Above the box of a cam indexer, a 22 mm shaft slides 30 mm and turns 90°. This part guides and seals it, and clamps the bearings below. The box's top is zero, up is positive.

Below: a 55 mm bore, with the bearings' shimmed outer ring at −7.5; it must be pressed down, and the bore sealed. A 44 mm nut turns inside up to +6, then 39 mm to +10, and a 30 mm quill to +11. The box has six M5 threads on a 65 mm circle, 12 mm deep, evenly spaced, with the back midway between two of them.

It must house a shaft seal 22 × 35 × 7, a bronze bush 32 × 29 with its grease inlet at mid-length, and a snap-in wiper 22 × 30 × 4/7 on top. A straight M6 grease nipple faces the back.

An arm's hub needs the shaft above +65. The part is handled and wiped clean. 300 a year.

Spigot and bush seat must share an axis, so this is a turned C45 piece with both cut in one chucking, then blackened.

The 54.98 mm spigot is 7.5 mm long and pushes on the shim. An O-ring in its groove seals the bore. The 81 mm flange is 11 mm thick, and its sunk M5 × 16 screws reach 10.5 mm into the box.

Inside, a 47 mm room clears the nut by 1.5 mm. Above it the seats narrow in steps: 35 mm for the seal from +12, 32 mm for the bush, then a 1 mm shoulder that stops the bush. Bush and seal enter from below. The wiper snaps in from above under a 3 mm lip, so both seals can be changed with the bush in place.

The top ends at +55.5. The nipple's thread at +34 opens into the middle of the bush's seat.

The part in CadQuery (millimetres):

```python
"""Guide sleeve."""

import math
import cadquery as cq

SLIP = 0.02
BREAK = 0.3  # on the cut edges of box and sleeve that a hand meets
HEIGHT = 200
GLAND_W = 2.6
GLAND_DEPTH = 1.6
M5_CLEAR, M5_SINK = 5.5, 10
TURRET_BEARING = (30, 55, 13)  # sealed angular contact 7006: bore, outside, width
SEAL_DEPTH = 7.3
BEARING_Z = 166
BEARING_TOP = BEARING_Z + 2 * TURRET_BEARING[2]
FLANGE_D, FLANGE_T, SLEEVE_D, SLEEVE_H, SLEEVE_MOUTH, SLEEVE_FILLET = 81, 11, 51, 55.5, 25, 1.2
SLEEVE_CIRCLE = 65
SLEEVE_SCREWS = 6
SLEEVE_SINK_DEPTH = 5.5
SHIM = (45, 55, 0.5)  # DIN 988; the pack is chosen at assembly, so that the spigot clamps the bearings' outer rings
SPIGOT_L, SPIGOT_GLAND_Z = HEIGHT - BEARING_TOP - SHIM[2], -3
NUT_ROOM_D, ROD_SEAL_Z, ROD_SEAL_D, WIPER_D, WIPER_H, SLEEVE_LIP = 47, 12, 35, 30, 4, 3
BUSH_D = 32
BUSH_L = 29
WIPER_Z = SLEEVE_H - SLEEVE_LIP - WIPER_H
GREASE_Z = WIPER_Z - BUSH_L / 2
NIPPLE_Y, NIPPLE_SPOT_D, NIPPLE_THREAD = 24.5, 10, (6, 5, 7.5, 9.5)  # on the sleeve's back


def turned(workplane, *points):
    """A round piece about the workplane's y axis, from (diameter, y) corners."""
    return workplane.polyline([(d / 2, y) for d, y in points]).close().revolve(360, (0, 0, 0), (0, 1, 0))


def point_length(d):
    return d / 2 / math.tan(math.radians(59))


def circle_at(d, z):
    """Picks the circular edges of diameter d at height z."""
    return lambda e: e.geomType() == "CIRCLE" and abs(e.radius() - d / 2) < 1e-3 and abs(e.Center().z - z) < 1e-3


def sleeve_bore():
    """(diameter, z) corners, from below: room for the turret's nut, seats of rod seal and bush, the wiper's groove"""
    return [(NUT_ROOM_D, -SPIGOT_L), (NUT_ROOM_D, ROD_SEAL_Z - 5), (NUT_ROOM_D - 6, ROD_SEAL_Z), (ROD_SEAL_D + 0.6, ROD_SEAL_Z), (ROD_SEAL_D, ROD_SEAL_Z + 0.8), (ROD_SEAL_D, ROD_SEAL_Z + SEAL_DEPTH),
            (BUSH_D, ROD_SEAL_Z + SEAL_DEPTH), (BUSH_D, WIPER_Z), (WIPER_D, WIPER_Z), (WIPER_D, WIPER_Z + WIPER_H)]


spigot = TURRET_BEARING[1] - SLIP
sleeve = turned(
    cq.Workplane("XZ"),
    (spigot - 1, -SPIGOT_L), (spigot, 0.5 - SPIGOT_L), (spigot, 0), (FLANGE_D - 2 * BREAK, 0), (FLANGE_D, BREAK), (FLANGE_D, FLANGE_T - 1), (FLANGE_D - 2, FLANGE_T), (SLEEVE_D, FLANGE_T),
    (SLEEVE_D, SLEEVE_H - 0.5), (SLEEVE_D - 1, SLEEVE_H), (SLEEVE_MOUTH + 2 * BREAK, SLEEVE_H), (SLEEVE_MOUTH, SLEEVE_H - BREAK), (SLEEVE_MOUTH, WIPER_Z + WIPER_H), *sleeve_bore()[::-1],
)

# O-ring groove
groove = (
    cq.Workplane("XY", origin=(0, 0, SPIGOT_GLAND_Z - GLAND_W / 2))
    .circle(FLANGE_D / 2)
    .circle(TURRET_BEARING[1] / 2 - GLAND_DEPTH)
    .extrude(GLAND_W)
)
sleeve = sleeve.cut(groove)
sleeve = sleeve.edges().filter(circle_at(SLEEVE_D, FLANGE_T)).fillet(SLEEVE_FILLET)

# flange screws
sleeve = (
    sleeve.copyWorkplane(cq.Workplane("XY", origin=(0, 0, FLANGE_T)))
    .polarArray(SLEEVE_CIRCLE / 2, 0, 360, SLEEVE_SCREWS)
    .cboreHole(M5_CLEAR, M5_SINK, SLEEVE_SINK_DEPTH, FLANGE_T + 1)
)
sleeve = sleeve.edges().filter(circle_at(M5_SINK, FLANGE_T)).chamfer(BREAK)

# grease nipple: spot face, thread and core hole with the drill's point
thread, core, depth, drill_depth = NIPPLE_THREAD
nipple_hole = turned(
    cq.Workplane("XY", origin=(0, NIPPLE_Y, GREASE_Z)),
    (0, 5), (NIPPLE_SPOT_D, 5), (NIPPLE_SPOT_D, 0), (thread, 0), (thread, -depth),
    (core, -depth), (core, -drill_depth), (0, -drill_depth - point_length(core)),
)

result = sleeve.cut(nipple_hole)
```
